- Where a motor's two cables leave a robot's turret through its side wall, this closes the window and guides them. One on each side, 400 a year.
- Datum in side view: x from the turret's upright axis, z from the floor.
- Window: from x = -152 to -70, and from about z = 708 to 776.
- M5 threads at (-163, 750) and (-56, 732).
- The cables are 16 and 7 across and pass straight out at (-110, 741), in a slit grommet with a 30 bore and a groove 40 across and 3 wide.
- They arrive with plugs fitted and can't be threaded through a hole.
- Keep clear of a round drum, up to 452 across, centred at (-400, 885), and of a raised pad whose top is at z = 676.

The cables come with their plugs on, so the hole has to be open to one edge. I cut a 40 mm hole for the grommet at the cables' exit and an 18 mm slot from it down through the lower edge. The thicker cable is 16 mm, so both can be laid in from below, and the slit grommet then closes round them.

The plate is 3 mm S235, to suit the grommet's groove. Its outline is a slanted four-sided shape with R 22 corners. It covers the window, takes in both screws and passes between the drum above and the pad below, which it clears by 15 mm.

Two screws in 5.5 mm holes are enough, one on each side of the slot, so neither half is left loose. It is cut by laser, tumbled because cables touch its edges during fitting, and powder-coated.

The part in build123d (millimetres):

```python
"""Cable cover."""

import math
from typing import NamedTuple
from build123d import *

CLEARANCE = {3: 3.4, 4: 4.5, 5: 5.5, 6: 6.6, 8: 9, 10: 11, 12: 13.5, 16: 17.5}


def outline(points, at=Plane.XY):
    """A face through the corners (u, v), or (u, v, radius) where they are rounded."""
    points = [p for k, p in enumerate(points) if math.dist(p[:2], points[k - 1][:2]) > 1e-6]
    spots = [Vector(*p[:2]) for p in points]
    ends, edges = [], []
    for k, here in enumerate(spots):
        radius = points[k][2] if len(points[k]) > 2 else 0
        back, on = (spots[k - 1] - here).normalized(), (spots[(k + 1) % len(spots)] - here).normalized()
        half = math.radians(back.get_angle(on)) / 2
        reach = radius / math.tan(half)
        ends.append((here + back * reach, here + (back + on).normalized() * (radius / math.sin(half) - radius) if radius else None, here + on * reach))
    for k, (start, crown, end) in enumerate(ends):
        if crown is not None:
            edges.append(Edge.make_three_point_arc(start, crown, end))
        if (ends[(k + 1) % len(ends)][0] - end).length > 1e-6:
            edges.append(Edge.make_line(end, ends[(k + 1) % len(ends)][0]))
    return Face(Wire(edges)).transform_shape(at.reverse_transform)


def rectangle(u0, u1, v0, v1, radius=0):
    return [(u0, v0, radius), (u1, v0, radius), (u1, v1, radius), (u0, v1, radius)]


GLAND_COVER = [(-184, 716, 22), (-44, 686, 22), (-44, 766, 22), (-164, 796, 22)]
GLAND_COVER_SCREWS = ((-163, 750), (-56, 732))


class Blank(NamedTuple):
    """A flat piece: its outline (or its diameter), round holes (u, v, d) and windows."""

    thick: float
    rim: list
    holes: list
    windows: list = []


def sized(points, d):
    return [(u, v, d) for u, v in points]


GROMMET = (40, 30, 3)
CABLE_OUTLET = (-110, 741)  # x, z
CABLE_SLOT = rectangle(CABLE_OUTLET[0] - 9, CABLE_OUTLET[0] + 9, CABLE_OUTLET[1] - 60, CABLE_OUTLET[1])  # the cables are laid in through it
CABLE_COVER = Blank(GROMMET[2], GLAND_COVER, sized(GLAND_COVER_SCREWS, CLEARANCE[5]) + [(*CABLE_OUTLET, GROMMET[0])], [CABLE_SLOT])
blank = CABLE_COVER

with BuildPart() as piece:
    with BuildSketch():
        if isinstance(blank.rim, list):
            add(outline(blank.rim))
        else:
            Circle(blank.rim / 2)
        for u, v, d in blank.holes:
            with Locations((u, v)):
                Circle(d / 2, mode=Mode.SUBTRACT)
        for window in blank.windows:
            add(outline(window), mode=Mode.SUBTRACT)
    extrude(amount=blank.thick)

result = piece.part
```
